Design the piece that carries torque from a hip gearbox to a swivelling thigh tube. From the hip axis, with x along the tube and z outward:
- Gearbox flange: 54 mm across, face at z = 36. Six M5 threads on 18 mm radius, every 60 degrees from 30. Two 4 mm dowels at x = 18 and -18 stand out 6 mm. A 16 mm recess lies in the middle, with a 4.9 mm shaft end up to z = 38. Any hub must fit any gearbox.
- A fixed housing with bumpers fills the space to z = 35, out to 55 mm radius. A 6 mm stop pin must reach down into its slot at x = 48.5.
- Tube: 20 mm, axis at z = 38, in a 22 × 30 mm plain bearing from x = 74 to 104, against a 1.5 mm ring ending at x = 62. A 5 mm pin crosses it at x = 69.
- Covers leave 14 mm round the tube's axis. The outer one rests at z = 57 on the hip axis, on one M5 screw.
- Loads: 33 N m about the hip axis, with up to 23 N m bending the tube sideways.
- 700 a year.

Flange, neck and tube socket lie at three heights with little room between, so the hub is milled from a block of 7075-T6 in one piece.

The flange is 8 mm thick. One dowel fits a 4 mm hole and the other a radial slot, and a 15.8 mm spigot only leads the hub in, so any hub fits any gearbox. The spigot is hollow for the shaft's end.

The neck passes over the bumpers with 1 mm to spare and thickens on a ramp towards the socket. At the stop pin's hole it is 11.9 mm thick and 26.5 mm wide net. Bending gives about 37 MPa from the sideways load and 16 from the torque. Where the ramp starts, at x = 30, the neck is only 8 mm thick and 41 mm wide, and the same loads give about 52 and 15 MPa. I estimate 100 MPa at the socket's mouth, still to be tested. A 3 mm fillet under the neck and a 10 mm blend into the socket avoid sharp corners.

The socket is 27 mm across, which leaves 2.5 mm round the bearing and clears the covers. Behind the bearing the bore narrows to 20.5 mm, with a floor for the ring. A 14 mm boss rises to z = 57 for the cover's screw.

The part in FreeCAD (millimetres):

```python
"""Output hub."""

import math
import FreeCAD as App
import Part
from FreeCAD import Vector

CLEAR = {2: 2.4, 3: 3.4, 4: 4.5, 5: 5.5, 6: 6.6}  # clearance holes, ISO 273
PITCH = {2: 0.4, 3: 0.5, 4: 0.7, 5: 0.8, 6: 1, 8: 1}  # M8 with its fine thread
SLIP = 0.02  # added to the width of the dowel's slot
PRESS = 0.02  # off the diameter of the stop pin's hole, which holds the pin by a press fit
BOLTS = 6
STOP_R = 48.5
STOP_PIN_D = 6
OUTPUT_Z = 36
OUTPUT_R = 27
OUTPUT_BOLT_R = 18
DOWEL_D = 4
DOWEL_SLOT, HUB_SPIGOT_R = 5, 7.9
DOME_BOSS_Z = 57
TUBE_Z, SOCKET_R, SOCKET_X0, SOCKET_X1, SOCKET_DEEP, SOCKET_BORE = 38, 13.5, 58, 104, 43.5, 20.5
HUB_Z, HUB_BOSS_R, HUB_SPIGOT_Z, HUB_THREAD, PILOT_ROOM = 44, 7, 33, 10, 6
NECK_HALF, NECK_Z, NECK_FILLET, NECK_BLEND, RAMP = 14, 24, 3, 10, [(30, HUB_Z, 0), (68, 52, 0)]
HUB_SIDE = [(-OUTPUT_R - 1, OUTPUT_Z, 0), (SOCKET_X0, OUTPUT_Z, NECK_FILLET), (SOCKET_X0, NECK_Z, 0), (SOCKET_X1, NECK_Z, 0), (SOCKET_X1, RAMP[1][1], 0), *RAMP[::-1], (-OUTPUT_R - 1, HUB_Z, 0)]
SWIVEL_OD = 22
SWIVEL_L = 30
CROSS_PIN_D = 5
HUB_PIN_X = 69

X_AXIS, Z_AXIS = Vector(1, 0, 0), Vector(0, 0, 1)


def polar(radius, angle):
    return radius * math.cos(math.radians(angle)), radius * math.sin(math.radians(angle))


def circle_of(radius, count, first=0):
    return [polar(radius, first + k * 360 / count) for k in range(count)]


def corner(rows, k):
    """A row's point in the XZ plane and the directions to the points before and after it."""
    before, here, after = (Vector(row[0], 0, row[1]) for row in (rows[k - 1], rows[k], rows[(k + 1) % len(rows)]))
    return here, (before - here).normalize(), (after - here).normalize()


def chamfered(rows):
    """The corners of a turned piece's half section, with its chamfers cut."""
    points = []
    for k, row in enumerate(rows):
        here, back, on = corner(rows, k)
        points += [here + back * row[2], here + on * row[2]] if len(row) > 2 else [here]
    return points


def half_section(rows):
    points = chamfered(rows)
    return Part.Face(Part.makePolygon(points + [points[0]]))


def outline(rows):
    """A face inside counter-clockwise rows of (x, z, corner radius)."""
    bends = []
    for k, (_, _, radius) in enumerate(rows):
        here, back, on = corner(rows, k)
        half = back.getAngle(on) / 2
        a, b = (here + way * (radius / math.tan(half)) for way in (back, on))
        middle = here + (back + on).normalize() * (radius / math.sin(half) - radius)
        bends.append((a, middle, b))
    edges = []
    for k, (a, middle, b) in enumerate(bends):
        edges.append(Part.LineSegment(bends[k - 1][2], a).toShape())
        if rows[k][2]:
            edges.append(Part.Arc(a, middle, b).toShape())
    return Part.Face(Part.Wire(edges))


def drilled(d, depth, thread=0, thread_depth=0):
    """A blind hole down from z = 0 that ends in a 140 degree point; a thread is drawn at its major diameter."""
    mouth = [(thread / 2, 0), (thread / 2, -thread_depth), (d / 2, -thread_depth)] if thread else [(d / 2, 0)]
    section = half_section([(0, 0), *mouth, (d / 2, -depth), (0, -depth - d / 2 * math.tan(math.radians(20)))])
    return section.revolve(Vector(0, 0, 0), Z_AXIS, 360)


def tapped(size, depth):
    return drilled(size - PITCH[size], depth + 3 * PITCH[size], size, depth)


OUTPUT_BOLTS = circle_of(OUTPUT_BOLT_R, BOLTS, 30)
DOWELS = circle_of(OUTPUT_BOLT_R, 2)


def tangent(radius, x, y):
    """Where a line from this point touches a circle round the origin, on the point's side of the x axis."""
    return polar(radius, math.degrees(math.atan2(y, x) + math.copysign(math.acos(radius / math.hypot(x, y)), y)))


def hub_plan():
    flank = [tangent(OUTPUT_R, SOCKET_X0, -NECK_HALF), (SOCKET_X0, -NECK_HALF), (SOCKET_X1, -NECK_HALF)]
    points = [Vector(x, y, 0) for x, y in flank] + [Vector(x, -y, 0) for x, y in reversed(flank)]
    arc = Part.Arc(points[-1], Vector(-OUTPUT_R, 0, 0), points[0]).toShape()
    return Part.Face(Part.Wire(Part.makePolygon(points).Edges + [arc]))


def slot(length, width, height, base):
    """An upright slot cutter, long in x, centred on its base point."""
    half, r = (length - width) / 2, width / 2
    a, b, c, d = (base + Vector(x, y, 0) for x, y in ((-half, -r), (half, -r), (half, r), (-half, r)))
    edges = [
        Part.LineSegment(a, b).toShape(),
        Part.Arc(b, base + Vector(half + r, 0, 0), c).toShape(),
        Part.LineSegment(c, d).toShape(),
        Part.Arc(d, base - Vector(half + r, 0, 0), a).toShape(),
    ]
    return Part.Face(Part.Wire(edges)).extrude(Vector(0, 0, height))


mouth = Vector(SOCKET_X1, 0, TUBE_Z)
barrel, beyond = TUBE_Z + SOCKET_R, TUBE_Z + 2 * SOCKET_R
round_socket = outline([(SOCKET_X0, barrel, NECK_BLEND), (SOCKET_X1, barrel, 0), (SOCKET_X1, beyond, 0), (SOCKET_X0, beyond, 0)])

# flange, neck and socket
side = outline(HUB_SIDE).translated(Vector(0, -OUTPUT_R - 1, 0))
hub = side.extrude(Vector(0, 2 * (OUTPUT_R + 1), 0))
hub = hub.common(hub_plan().extrude(Vector(0, 0, DOME_BOSS_Z)))
hub = hub.cut(round_socket.revolve(mouth, X_AXIS, 360))
boss = half_section([(0, HUB_SPIGOT_Z), (HUB_SPIGOT_R, HUB_SPIGOT_Z, 0.4), (HUB_SPIGOT_R, OUTPUT_Z), (HUB_BOSS_R, HUB_Z), (HUB_BOSS_R, DOME_BOSS_Z, 0.4), (0, DOME_BOSS_Z)])
hub = hub.fuse(boss.revolve(Vector(0, 0, 0), Z_AXIS, 360)).removeSplitter()

hub = hub.cut(Part.makeCylinder(SOCKET_BORE / 2, SOCKET_DEEP, mouth, -X_AXIS))
hub = hub.cut(Part.makeCylinder(SWIVEL_OD / 2, SWIVEL_L, mouth, -X_AXIS))
sink_r = SWIVEL_OD / 2 + 0.4
hub = hub.cut(Part.makeCone(sink_r, 0, sink_r, mouth, -X_AXIS))

# room for the shaft's end
room = drilled(PILOT_ROOM, PILOT_ROOM).rotated(Vector(0, 0, 0), X_AXIS, 180)
hub = hub.cut(room.translated(Vector(0, 0, HUB_SPIGOT_Z)))

holes = [(point, CLEAR[5]) for point in OUTPUT_BOLTS]
holes += [(DOWELS[0], DOWEL_D), ((STOP_R, 0), STOP_PIN_D - PRESS), ((HUB_PIN_X, 0), CROSS_PIN_D)]
for (x, y), d in holes:
    hub = hub.cut(Part.makeCylinder(d / 2, DOME_BOSS_Z + 1, Vector(x, y, 0)))

hub = hub.cut(slot(DOWEL_SLOT, DOWEL_D + SLIP, HUB_Z - OUTPUT_Z, Vector(*DOWELS[1], OUTPUT_Z)))
hub = hub.cut(tapped(5, HUB_THREAD).translated(Vector(0, 0, DOME_BOSS_Z)))

result = hub.removeSplitter()
Part.show(result)
```
